- One louvre blade for the side doors of an outdoor generator housing. Fifteen sit one above the other in each of four doors: 18,000 a year.
- The blades lie at 76 mm pitch between two upright stiles, 833 mm apart.
- In depth, the stiles offer room from 10 to 40 mm behind the wall's outer face.
- Cooling air for the engine enters here. Each gap between two blades passes about 0.11 m³/s.
- Rain must stay out, including spray at up to 60 degrees from the vertical. Water that lands on a blade must run off outside.
- Somebody may push with 300 N on the middle of a blade.

The blade has to let air in and turn rain back, and 18,000 a year call for something quick. It is one strip of 1.5 mm DC01, laser cut and bent twice, with no tool of its own. It is welded between the stiles and powder coated with the door.

In section it has a 42 mm front face, a slope that rises 10 mm toward the inside, and an upstand behind. The whole is 86 mm high and 30 mm deep. At 76 mm pitch, each upstand reaches 10 mm above the lower edge of the next blade, so even level spray strikes steel. The slope drains it outward.

The narrowest passage is 27 mm, between one blade's face and the next one's upstand. Air passes it at 0.11 / (0.027 × 0.833) = 4.9 m/s.

The offset faces also make a beam. A push of 300 N gives about 130 MPa, where a flat 86 × 1.5 mm slat would see over 1,900.

The model, in CadQuery:

```python
"""Door blade. y runs inward from its front face, which lies 10 mm behind the wall's outer face; z runs up from its lower edge."""

import math

import cadquery as cq

BLADE_T, BLADE_FACE, BLADE_RISE, BLADE_DEEP, BLADE_H = 1.5, 42, 10, 30, 86
DOOR_BLADE_L = 833

length = DOOR_BLADE_L
height = BLADE_H

# Both bends turn by the same angle, which shifts the corners of the second face down.
bend = math.atan2(BLADE_DEEP - BLADE_T, BLADE_RISE)
drop = BLADE_T * math.tan(bend / 2)

face = [(BLADE_DEEP - BLADE_T, height), (BLADE_DEEP - BLADE_T, BLADE_FACE + BLADE_RISE), (0, BLADE_FACE), (0, 0)]
back = [(BLADE_DEEP, height), (BLADE_DEEP, BLADE_FACE + BLADE_RISE - drop), (BLADE_T, BLADE_FACE - drop), (BLADE_T, 0)]

blade = cq.Workplane("YZ").polyline(face + back[::-1]).close().extrude(length)

# Bends have the inside radius BLADE_T.
for corner, r in [(face[1], BLADE_T), (back[1], 2 * BLADE_T), (back[2], BLADE_T), (face[2], 2 * BLADE_T)]:
    blade = blade.edges(cq.selectors.NearestToPointSelector((length / 2, *corner))).fillet(r)

result = blade
```
